We need a soft holder for a drone's video antenna, which stands out at the tail and gets knocked.

The antenna has a 4 mm stem, about 40 mm long, and a head 16.5 mm across at its outer end. It weighs 3 g. It must rise aft at 30°, slide in from outside with a push of about 30 N, and stay put in flight. Two thin leads leave the stem's inner end.

The holder hangs under an aluminium strip, 5 mm wide and 2 mm thick, gently curved at a radius of 131 mm, with its ends aft of its middle. The strip has one M2 hole for the holder, in its middle, and the stem's axis passes 7.5 mm below the strip's underside there. The holder must not swivel on that one screw. Some builders add a receiver aerial of up to 3 mm; give it a place beside the antenna. 2,000 a year.

A knocked antenna should bend away and come back, which points to TPU, moulded at this volume.

A sleeve 24 mm long and 10 mm across supports the stem. Only the inner 6 mm of its bore grips, at 3.8 mm; beyond a 1 mm taper it is 4.1 mm or wider. A grip along the full length would be hard to push in. That this takes 30 N is an estimate to be tested.

Above the sleeve is a seat cut at 30°, so the strip lies flat on it while the stem rises. Two lips, 16 mm long and up to 2 mm high, hold its edges and stop the swivel. Their channel is 5.3 mm wide, because the curve strays by about 0.25 mm over that length.

TPU holds no thread, so a heat-set M2 insert goes into the seat. Its slanted 2.7 mm hole is drilled after moulding. A side tab, 3 mm thick, has a 3 mm eye for the receiver aerial.

The model, in CadQuery:

```python
"""Antenna holder. The moulding, with a hole drilled down into the bore for a threaded insert.

The origin is on the stem's axis, straight below the strip's hole once fitted. x runs outward along the stem, which is drawn level here and rises 30 degrees on the drone.
"""

import math
import cadquery as cq

EQUATOR = 42.5  # height of the drone's middle plane above the floor
DRAFT = 1
BUMPER_RIB_HALF = 1
STRUT_T = 2.5
STRUT_UNDER = -BUMPER_RIB_HALF
STRUT_TOP = EQUATOR + STRUT_UNDER + STRUT_T
STRIP_T = 2
ANTENNA_STRIP_X = 69.5
ANTENNA_STRIP_BOW = 5.2
ANTENNA_AT = (ANTENNA_STRIP_X - ANTENNA_STRIP_BOW, 0, 36.5)
ANTENNA_RISE = 30
STEM_D = 4
SLEEVE_D, SLEEVE = 10, (-1, 23)
SLEEVE_GRIP, GRIP_L, SLEEVE_PLAY = 0.2, 6, 0.1  # only the inner end grips, so the stem slides with about 30 N
SEAT_H = STRUT_TOP - ANTENNA_AT[2]
SEAT_BLOCK = (10.8, 16, 9.3)
SEAT_EDGES = (-2.55, 2.75)  # the lips before and behind the bowed strip
TAB_EYE, TAB_ANGLE, TAB_L = (23.5, -19.3), -43.5, 23
TAB_W, TAB_T, TAB_EYE_D, TAB_HOLE = 4.2, 3, 8.8, 3
TAB_FLAT = 3.4  # the eye is flat along the tab's outer edge and at its end
INSERT_HOLE = 2.7


def lean(height, angle=DRAFT):
    return height * math.tan(math.radians(angle))


RISE_SIN, RISE_COS = math.sin(math.radians(ANTENNA_RISE)), math.cos(math.radians(ANTENNA_RISE))
SEAT = cq.Plane(
    origin=(SEAT_H * RISE_SIN, 0, SEAT_H * RISE_COS),
    xDir=(RISE_COS, 0, -RISE_SIN),
    normal=(RISE_SIN, 0, RISE_COS),
)  # the underside of the strip, seen from the stem


def strip_channel(length):
    """The room of the antenna strip between the holder's two lips."""
    return (
        cq.Workplane(SEAT)
        .center(sum(SEAT_EDGES) / 2, -SEAT_BLOCK[1] / 2)
        .box(SEAT_EDGES[1] - SEAT_EDGES[0], length, 2 * STRIP_T, centered=(True, False, False))
    )


def sleeve_bore(beyond):
    """The stem's way: a lead-in, a free length and the band that grips."""
    grip, free, band = (STEM_D - SLEEVE_GRIP) / 2, (STEM_D + SLEEVE_PLAY) / 2, SLEEVE[0] + GRIP_L
    return (
        cq.Workplane("XY")
        .polyline([
            (SLEEVE[0] - 1, 0),
            (SLEEVE[1] + beyond, 0),
            (SLEEVE[1] + beyond, free + 0.7),
            (SLEEVE[1], free + 0.7),
            (SLEEVE[1] - 0.5, free + lean(SLEEVE[1] - band, DRAFT / 2)),
            (band + 1, free),
            (band, grip),
            (SLEEVE[0] - 1, grip),
        ])
        .close()
        .revolve(360, (0, 0, 0), (1, 0, 0))
    )


def at_eye(angle):
    """A workplane on the tab's eye, turned by the angle."""
    return cq.Workplane("XY", origin=(*TAB_EYE, 0)).transformed(rotate=(0, 0, angle))


def aerial_tab():
    """The tab for a receiver aerial, with its inside corner rounded."""
    tab = at_eye(0).circle(TAB_EYE_D / 2).extrude(TAB_T / 2, both=True)
    for angle in (0, TAB_ANGLE):
        tab = tab.cut(
            at_eye(angle)
            .center(0, -TAB_FLAT - TAB_EYE_D / 2)
            .rect(TAB_EYE_D, TAB_EYE_D)
            .extrude(TAB_T / 2, both=True)
        )
    along = at_eye(TAB_ANGLE)
    tab = tab.union(
        along.center(-TAB_L / 2, TAB_W / 2 - TAB_FLAT).rect(TAB_L, TAB_W).extrude(TAB_T / 2, both=True)
    )
    side = TAB_W - TAB_FLAT
    corner = at_eye(TAB_ANGLE).plane.toWorldCoords((-math.sqrt((TAB_EYE_D / 2) ** 2 - side**2), side, 0))
    tab = tab.edges(cq.selectors.NearestToPointSelector(corner.toTuple())).fillet(1.5)
    return tab.cut(at_eye(0).circle(TAB_HOLE / 2).extrude(TAB_T, both=True))


def antenna_holder_moulding():
    """A sleeve that grips the stem, a seat whose two lips stop it swivelling on the strip, and a tab for a receiver aerial."""
    seat = (
        cq.Workplane("XY", origin=(SLEEVE[0] + SEAT_BLOCK[0] / 2, 0, 0))
        .placeSketch(cq.Sketch().rect(*SEAT_BLOCK[:2]).vertices().fillet(1))
        .extrude(SEAT_BLOCK[2], taper=DRAFT)
    )
    above = (
        cq.Workplane(SEAT)
        .workplane(offset=STRIP_T)
        .box(SLEEVE[1], SEAT_BLOCK[1], SLEEVE_D, centered=(True, True, False))
    )
    sleeve = (
        cq.Workplane("YZ")
        .workplane(offset=SLEEVE[0])
        .circle(SLEEVE_D / 2)
        .extrude(SLEEVE[1] - SLEEVE[0])
    )
    return (
        seat.cut(above)
        .cut(strip_channel(SEAT_BLOCK[1]))
        .union(sleeve)
        .union(aerial_tab())
        .cut(sleeve_bore(1))
    )


insert_hole = cq.Workplane(SEAT).circle(INSERT_HOLE / 2).extrude(-SEAT_H)

result = antenna_holder_moulding().cut(insert_hole)
```
